This part closes the outlet end of a twin-rotor screw compressor, carries its outlet bearings and leads the air out.

Datum: joint face, on the male rotor's axis; x toward the female axis at 45, y up, z outward.

- Housing: chambers 64.12 and 52.12. M8 threads: 51 from the male axis at ±117° and ±155°, 46 from the female at ±25° and ±60°. 6 mm dowels at (-36, 34.7) and (78.9, -31.1).
- Shafts: 26 and 20.
- Bearings: outside 47, z 18 to 60; outside 35, z 27 to 60. In each set a roller (14 and 11 wide) comes first, then a thrust pair that must carry no radial load.
- Oil arrives at (-48, 0) and returns at (88, 0), through O-rings 12 × 1.5. An M6 jet, 6 long, meters what arrives.
- Air leaves once a chamber has shrunk from 37 to 8 cm³, to a G1/2 elbow at (33, -66, 15), facing down. A probe reads its temperature.
- A cover closes the bearings at z 62. Its M6 screws lie 30 from the male axis at 90°, 180° and 270°, and 25 from the female at 0° and ±90°. A room in it passes the oil from the male bearings to the female.
- Up to 14 bar and 120 °C; 1,500 a year.

Rotor clearances of hundredths depend on this part, so it is a stiff iron casting: a rim for the screws and a tower round both bearing sets. Sand casting forms the outline and the rough bearing pockets. Bearing seats, shaft bores and dowel holes are then cut in one set-up, which keeps them true to each other.

- **Bearings.** The rollers sit in 46.99 and 34.99. Beyond them the bores open to 47.5 and 35.5, so the thrust pairs touch nothing radially.
- **Outlet port.** Its edge follows the rotors' trailing flanks, so it opens along its length at once. It is 13 deep and meets a 12 mm drilling from the elbow. A small groove beside it lets out each chamber's last oil.
- **Joint.** A groove 2 deep squeezes a 2.5 cord by 20%. At 14 bar over all it encloses, the force is 1.4 MPa × 7,260 mm² = 10.2 kN, or 1.3 kN for each of eight M8 screws.

CAD program (CadQuery, mm):

```python
"""Discharge flange."""

from math import acos, cos, degrees, radians, sin, tan
import cadquery as cq

RIGHT, BACK, UP = cq.Vector(1, 0, 0), cq.Vector(0, 1, 0), cq.Vector(0, 0, 1)
LEFT = cq.Vector(-1, 0, 0)
DOWN = cq.Vector(0, 0, -1)


def on(point, way):
    """A place at point, with its z along way."""
    return cq.Location(cq.Plane(point, BACK if abs(way.x) > 0.9 else RIGHT, way))


def polar(r, angle, x=0):
    return x + r * cos(radians(angle)), r * sin(radians(angle))


# pipe threads: diameter, pitch, depth, core
G18 = (9.73, 0.907, 8.5, 8.8)  # ISO 228 G1/8
G12 = (20.96, 1.814, 14.5, 19.05)  # ISO 228 G1/2
PITCH = {4: 0.7, 5: 0.8, 6: 1, 8: 1.25, 10: 1.5, 12: 1.75}  # ISO 261
CORE = {4: 3.3, 5: 4.2, 6: 5, 8: 6.8, 10: 8.5, 12: 10.2}
CLEAR = {4: 4.5, 5: 5.5, 6: 6.6, 8: 9, 10: 11, 12: 13.5}  # ISO 273
MALE_PR = 20
FEMALE_PR = 25
ROTOR_X = MALE_PR + FEMALE_PR
HOUSING_L = 106
DRAFT, CAST_R, STOCK = 1.5, 3, 3  # sand castings: degrees, fillets, and stock for machining
# bearings: outside, width, shoulder
LARGE, SMALL = (47, 14, 26), (35, 11, 20)  # ISO 15 sizes 204 and 202
OUTLET_FIT = 0.01
LAND_PLAY = 0.2
FLANGE_L = 62
FLANGE_RIM = 20
CLAMP_T, THRUST_RELIEF = 2.8, 0.5  # the cover clamps the outer rings through a picked ring; the thrust pairs stand free of the bore, so that the rollers take the radial load
COVER_GAP = 0.8
COVER_Z = HOUSING_L + FLANGE_L + COVER_GAP
THRUST_Z = COVER_Z - CLAMP_T
FLANGE_HOLES = [*(polar(51, a) for a in (117, 155, -155, -117)), *(polar(46, a, ROTOR_X) for a in (-60, -25, 25, 60))]
COVER_HOLES = [*(polar(30, a) for a in (90, 180, 270)), *(polar(25, a, ROTOR_X) for a in (-90, 0, 90))]
DOWELS = (polar(50, 136), polar(46, -42.5, ROTOR_X))
DOWEL_HOLE = 6.01
GALLERY = (-48, 0)
GALLERY_D = 10
RETURN = (88, 0)
OIL_WAY_D = 5
OUTLET_FEED = (-58, 0, 14.5)
OUTLET_RETURN = (99, 0, 15)
JET_D = 6
JET_TAP = 7.5
RIM_R = (62, 56)
TOWER_R = (37, 32)
CORD_R = 37
CORD_SPAN = 40
CORD_GROOVE = 2
CORD_ROOM = 3.4
PORT_EDGE = [(9, -15), (19, -18.3), (27, -19.7), (33, -21.3), (39, -17.5), (43, -12.5)]  # follows the trailing flanks as the port opens
PORT_TONGUE = [(32.8, -4), (30.1, -12.5), (27, -15.6), (23.2, -12.3), (20.1, -1.5)]  # covers the sealing line's loop, within which there is suction
OUTLET_R, OUTLET_DEPTH, THROAT, THROAT_D = 2.3, 13, (33, -16), 12
BLEED_X, BLEED_Y, BLEED_L, BLEED_W, BLEED_DEPTH = 33.1, -5, 7, 2.2, 2.5  # a groove beside the tongue lets out the last oil of each chamber
DISCHARGE = (THROAT[0], -66, 15)
PROBE = (THROAT[0], -45, FLANGE_L)


def turned(profile, way, *points):
    """A closed profile of (diameter, z), revolved about an axis along way through each point."""
    solid = (
        cq.Workplane("XZ")
        .polyline([(d / 2, z) for d, z in profile])
        .close()
        .revolve(360, (0, 0, 0), (0, 1, 0))
        .val()
    )
    return cq.Workplane(obj=cq.Compound.makeCompound([solid.moved(on(p, way)) for p in points]))


def stepped(start, *steps, points):
    """A round bore from z = start, through steps of (diameter, z where it ends)."""
    starts = [start, *(z for _, z in steps)]
    corners = [p for (d, z1), z0 in zip(steps, starts) for p in ((d, z0), (d, z1))]
    return turned([(0, start), *corners, (0, starts[-1])], UP, *points)


def bore(d, depth, way, *points):
    """Through holes, or holes with a flat floor."""
    return turned([(0, 0), (d, 0), (d, depth), (0, depth)], way, *points)


def drill(d, depth, way, *points):
    """Blind holes that end in the drill's point."""
    return turned([(0, 0), (d, 0), (d, depth), (0, depth + 0.3 * d)], way, *points)


def threaded(d, depth, core, core_depth, way, *points):
    """Threads, with the core drilled deeper."""
    profile = [(0, 0), (d, 0), (d, depth), (core, depth), (core, core_depth), (0, core_depth + 0.3 * core)]
    return turned(profile, way, *points)


def tap(d, depth, way, *points):
    return threaded(d, depth, CORE[d], depth + 3 * PITCH[d], way, *points)


def port(size, way, point):
    d, pitch, depth, core = size
    return threaded(d, depth, core, depth + 2 * pitch, way, point)


def at_z(points, z):
    return [(x, y, z) for x, y in points]


def pear_outline(radii):
    """Two rounds about the rotors' axes, joined by their tangents."""
    male, female = radii
    lean = degrees(acos((male - female) / ROTOR_X))
    return (
        cq.Workplane()
        .moveTo(*polar(male, lean))
        .threePointArc((-male, 0), polar(male, -lean))
        .lineTo(*polar(female, -lean, ROTOR_X))
        .threePointArc((ROTOR_X + female, 0), polar(female, lean, ROTOR_X))
        .close()
        .val()
    )


def slant(height, taper=DRAFT):
    return height * tan(radians(taper))


def seat_z(width):
    """The flange's shoulder for a roller bearing and the thrust pair behind it."""
    return THRUST_Z - HOUSING_L - 3 * width


def flange_casting():
    """The casting's outside, parted at its joint face. Its rough bearing pockets lie within the bores that are cut later, and are left out."""
    lug_l, lug_y = 50, DISCHARGE[1] - STOCK - 1

    def with_lug(radii, width, end, z0):
        x = DISCHARGE[0]
        lug_corners = cq.selectors.BoxSelector((x - width / 2 - 1, end - 1, -1), (x + width / 2 + 1, 0, 1))
        section = (
            cq.Sketch()
            .face(pear_outline(radii))
            .push([(x, end + lug_l / 2)])
            .rect(width, lug_l)
            .reset()
            .clean()
            .vertices(lug_corners)
            .fillet(CAST_R)
        )
        return (
            cq.Workplane("XY", origin=(0, 0, z0))
            .placeSketch(section)
            .extrude(FLANGE_L + STOCK - z0, taper=DRAFT)
        )

    outline = with_lug(RIM_R, 52, lug_y, -STOCK)
    tower = with_lug([r + slant(FLANGE_L) for r in TOWER_R], 32, lug_y - 8, 0)
    rim_top = FLANGE_RIM + STOCK / 2
    rim = cq.Workplane("XY", origin=(0, 0, -STOCK)).rect(300, 300).extrude(rim_top + STOCK)
    tower_foot = cq.selectors.BoxSelector((-100, -100, rim_top - 0.5), (100, 100, rim_top + 0.5))
    return tower.union(rim).edges(tower_foot).fillet(CAST_R).intersect(outline)


flange = flange_casting().intersect(
    cq.Workplane("XY", origin=(0, DISCHARGE[1], 0)).box(300, 100 - DISCHARGE[1], FLANGE_L, centered=(True, False, False))
)
for (outside, width, shoulder), x in ((LARGE, 0), (SMALL, ROTOR_X)):
    seat = seat_z(width)
    flange = flange.cut(
        stepped(0, (shoulder + LAND_PLAY, OUTLET_FEED[2] + 0.5), (outside - 6, seat), (outside - OUTLET_FIT, seat + width),
                (outside + THRUST_RELIEF, FLANGE_L), points=[(x, 0, 0)])
    )

outlet = cq.Sketch().polygon(PORT_EDGE + PORT_TONGUE + PORT_EDGE[:1]).vertices().fillet(OUTLET_R)
flange = flange.cut(cq.Workplane().placeSketch(outlet).extrude(OUTLET_DEPTH))
flange = flange.cut(
    cq.Workplane("XY", origin=(BLEED_X, BLEED_Y, 0)).slot2D(BLEED_L + BLEED_W, BLEED_W, 90).extrude(BLEED_DEPTH)
)

probe_d, _, probe_depth, probe_core = G18
flange = (
    flange.cut(port(G12, BACK, DISCHARGE))
    .cut(drill(THROAT_D, THROAT[1] - DISCHARGE[1], BACK, DISCHARGE))
    .cut(bore(probe_d, probe_depth, DOWN, PROBE))
    .cut(bore(probe_core, PROBE[2] - DISCHARGE[2] - 1, DOWN, PROBE))
)

cord_plane = cq.Workplane("XY", origin=(CORD_SPAN / 2, 0, 0))
cord_outside, cord_inside = 2 * CORD_R + CORD_ROOM, 2 * CORD_R - CORD_ROOM
cord_core = cq.Workplane("XY", origin=(CORD_SPAN / 2, 0, 0)).slot2D(CORD_SPAN + cord_inside, cord_inside).extrude(CORD_GROOVE)
flange = flange.cut(cord_plane.slot2D(CORD_SPAN + cord_outside, cord_outside).extrude(CORD_GROOVE).cut(cord_core))

flange = (
    flange.cut(bore(GALLERY_D + 5, 1.2, UP, *at_z((GALLERY, RETURN), 0)))
    .cut(drill(OIL_WAY_D, 14, UP, *at_z((GALLERY, RETURN), 0)))
    .cut(bore(JET_D, 2 + JET_TAP, UP, (*GALLERY, 0)))
)

# plugged cross drillings through the galleries, as far as x = end
for mouth, end, outward, inward in ((OUTLET_FEED, -17, LEFT, RIGHT), (OUTLET_RETURN, ROTOR_X + 13, RIGHT, LEFT)):
    flange = (
        flange.cut(bore(9, 8, outward, mouth))
        .cut(tap(8, 10, inward, mouth))
        .cut(drill(OIL_WAY_D, abs(mouth[0] - end), inward, mouth))
    )

flange = (
    flange.cut(stepped(0, (CLEAR[8], FLANGE_RIM), (15, FLANGE_RIM + STOCK), points=at_z(FLANGE_HOLES, 0)))
    .cut(bore(DOWEL_HOLE, FLANGE_RIM + STOCK, UP, *at_z(DOWELS, 0)))
    .cut(tap(6, 11, DOWN, *at_z(COVER_HOLES, FLANGE_L)))
)

result = cq.Workplane(obj=flange.val().fix())
```
